Design the plate that closes the back of the robot's base and carries all its connections. It comes off on site to change the encoder batteries.

Positions are across from the middle, and up from the floor face. The cast box is 158 wide and 143 high. Its opening is 122 x 102, centred at (0, 77), with six M4 threads at ±70 and heights 28, 77 and 126.

To carry:
- one power socket: body 30 x 30 with its corners rounded to 4 mm, flange 44 x 44, M3 screws at ±18, plug hood 48 x 44;
- two round sockets: body 26, flange 34 x 34, M3 screws at ±13, plug 36 across;
- four air unions, M8 x 0.75, hexagon 11.5 across corners;
- a battery board, 76 x 54, behind the plate on four M3 posts, 68 x 40 apart;
- one M4 earth screw.

People will pull on the plugs. Indoors, 2,000 a year.

If the plate itself holds the threads, no nuts are needed behind it. At 6 mm thick, 6061 gives an M3 screw twelve turns and an air union eight.

The outline is 154 x 118. It overlaps the opening by 16 mm at the sides, where the six screws sit, and by 8 mm above and below.

The plug hoods set the layout. Power is at (-33, 101), with one round socket under it at (-33, 51) and the other beside it at (12, 101), about 3 mm from the power hood. The unions fill the upper right corner. That leaves the lower right for the board at (21, 57), 3 mm clear of the nearest socket body and inside the opening. Cut-outs are 1 mm larger than the bodies.

The outline and large openings are laser-cut. The threads are drilled and tapped afterwards.

CAD program (build123d, mm):

```python
"""Connector panel."""

import math
from types import SimpleNamespace as Sizes
from build123d import *

CLEAR = {3: 3.4, 4: 4.5, 5: 5.5, 6: 6.6, 8: 9, 10: 11}


def grid(xs, ys):
    return [(x, y) for x in xs for y in ys]


def moved(place, spots):
    return [tuple((place * Pos(*spot)).position)[:2] for spot in spots]


BOX = Sizes(rear=168, half=79, waist=66, top=143, blend=16, cove=10, window=(122, 102), middle=77, screws=grid((-70, 70), (28, 77, 126)))
PANEL = Sizes(size=(154, 118), t=6, power=(-33, 101), signal=(-33, 51), user=(12, 101), air=grid((39, 54), (97, 113)), board=(21, 57), post=10, earth=(-56, 76), inner=(-2, -10))
POWER_PLUG = Sizes(flange=(44, 44), screw=18, body=(30, 30), shell=(46, 42), length=80)
ROUND_PLUG = Sizes(flange=(34, 34), screw=13, body=26, shell=36, length=98)
BOARD = Sizes(size=(76, 54), t=1.6, corner=2, holes=grid((-34, 34), (-20, 20)), hole=3.2, header=(-33, -5), rows=(9.2, -9.2), pegs=((23.25, -6), (-23.25, 6)))
UNION = Sizes(m=8, pitch=0.75, seat=12.5, inner=20, thread=17)


def bore(d, start, end, spots=((0, 0),), on=Location(), lead=0, mode=Mode.SUBTRACT):
    """Round holes along the z of `on`, with a lead-in chamfer at the start."""
    way = math.copysign(1, end - start)
    tools = [Solid.make_cylinder(d / 2, abs(end - start), Plane((x, y, start), z_dir=(0, 0, way))) for x, y in spots]
    if lead:
        tools += [Solid.make_cone(d / 2 + 2 * lead, d / 2, 2 * lead, Plane((x, y, start - way * lead), z_dir=(0, 0, way))) for x, y in spots]
    add([tool.moved(on) for tool in tools], mode=mode)


def prism(face, start, end, on=Location()):
    return Solid.extrude(face.face().moved(Pos(0, 0, start)), (0, 0, end - start)).moved(on)


def outline(corners):
    """A face through (x, y) or (x, y, corner radius)."""
    with BuildSketch() as sketch:
        Polygon(*[c[:2] for c in corners], align=None)
        for x, y, r in (c for c in corners if len(c) > 2):
            fillet(sketch.vertices().sort_by_distance((x, y, 0))[0], r)
    face = sketch.face()
    return face if face.normal_at().Z > 0 else -face


def pad(x0, x1, y0, y1, r=0):
    return outline([(x, y, r)[:3 if r else 2] for x, y in ((x0, y0), (x1, y0), (x1, y1), (x0, y1))])


def centred(size, r=0, at=(0, 0)):
    return pad(at[0] - size[0] / 2, at[0] + size[0] / 2, at[1] - size[1] / 2, at[1] + size[1] / 2, r)


def socket_screws(plug, at):
    return moved(Pos(*at), grid((-plug.screw, plug.screw), (-plug.screw, plug.screw)))


SOCKET_SCREWS = [*socket_screws(POWER_PLUG, PANEL.power), *socket_screws(ROUND_PLUG, PANEL.signal), *socket_screws(ROUND_PLUG, PANEL.user)]
BOARD_POSTS = moved(Pos(*PANEL.board), BOARD.holes)

with BuildPart() as panel:
    add(prism(centred(PANEL.size, 4, (0, BOX.middle)), 0, PANEL.t))
    add(prism(centred([side + 1 for side in POWER_PLUG.body], 4, PANEL.power), 0, PANEL.t), mode=Mode.SUBTRACT)
    bore(ROUND_PLUG.body + 1, 0, PANEL.t, [PANEL.signal, PANEL.user])
    bore(CLEAR[4], 0, PANEL.t, BOX.screws)
    bore(3, 0, PANEL.t, SOCKET_SCREWS + BOARD_POSTS)
    bore(UNION.m, 0, PANEL.t, PANEL.air)
    bore(4, 0, PANEL.t, [PANEL.earth])

result = panel.part
```
